A milling machine's speed gearbox has an opening in the side of its iron column, used for fitting gears, and this part closes it against splashed oil without pressure. Measured from the middle of the screw pattern, the opening reaches 136 mm to each side and 129 mm up and down; the machined pad round it reaches 194 mm forward, 180 mm back and 177 mm up and down. The pad has eight M10 threads, 23 mm deep, at 0 and ±156 mm across and 0 and ±148 mm in height, with none in the middle. A rubber gasket, 1 mm thick when squeezed, lies between. 300 are needed a year.

The cover has to squeeze a rubber gasket evenly between screws about 150 mm apart, so stiffness matters more than strength. I make it a flat iron plate 14 mm thick. Allowing for iron's lower modulus, that is still about fifty times as stiff as 3 mm steel sheet.

It is sand cast lying flat, parted at the joint face. That face carries 4 mm of stock and is milled; the edges have 1.2° draft, and the outer rim is rounded to 5 mm. The outline follows the pad, 374 x 354 mm.

The eight holes are 11 mm, with 20 mm counterbores that leave 5 mm of iron under the heads. An M10 cap head is 10 mm high, so it stands only 1 mm proud. An M10x25 screw then reaches 19 mm into the column, short of the thread's end.

The model, in OpenSCAD:

```openscad
// Side cover. The joint face is x = 0; x runs outward, y back and z up.
// The middle of the screw pattern lies at y = 382, z = 1380.

$fn = 96;

EPS = 0.01;

DRAFT = 1.2;
STOCK = 4;
COVER_Y = [188, 562];
COVER_Z = [1203, 1557];
COVER_THICK = 14;
COVER_CORNER = 14;
COVER_EDGE = 5;
COVER_SCREWS = [for (y = [226, 382, 538], z = [1232, 1380, 1528]) if ([y, z] != [382, 1380]) [y, z]];

// How far the drafted wall has drawn in at height x; the full outline lies at -STOCK.
function inset(x) = (x + STOCK) * tan(DRAFT);


// Places a piece drawn in y and z, with its height along x.
module along_x() {
    rotate([90, 0, 90]) children();
}


// Cylinders along x, one at each spot.
module holes(spots, d, start, end) {
    along_x()
        for (at = spots)
            translate([at[0], at[1], start])
                cylinder(d = d, h = end - start);
}


// One round corner of the cover: a drafted wall with a rounded outer edge.
module cover_corner() {
    steps = 24;
    edge_x = COVER_THICK - COVER_EDGE;
    edge_r = COVER_CORNER - inset(edge_x) - COVER_EDGE / cos(DRAFT);
    rotate_extrude()
        polygon(concat(
            [[0, 0], [COVER_CORNER - inset(0), 0]],
            [for (i = [0 : steps])
                let (a = DRAFT + (90 - DRAFT) * i / steps)
                [edge_r + COVER_EDGE * cos(a), edge_x + COVER_EDGE * sin(a)]],
            [[0, COVER_THICK]]
        ));
}


module cover_casting() {
    along_x()
        hull()
            for (y = [COVER_Y[0] + COVER_CORNER, COVER_Y[1] - COVER_CORNER],
                 z = [COVER_Z[0] + COVER_CORNER, COVER_Z[1] - COVER_CORNER])
                translate([y, z, 0])
                    cover_corner();
}


difference() {
    cover_casting();
    holes(COVER_SCREWS, 11, -EPS, COVER_THICK + EPS);
    holes(COVER_SCREWS, 20, 5, COVER_THICK + EPS);
}
```
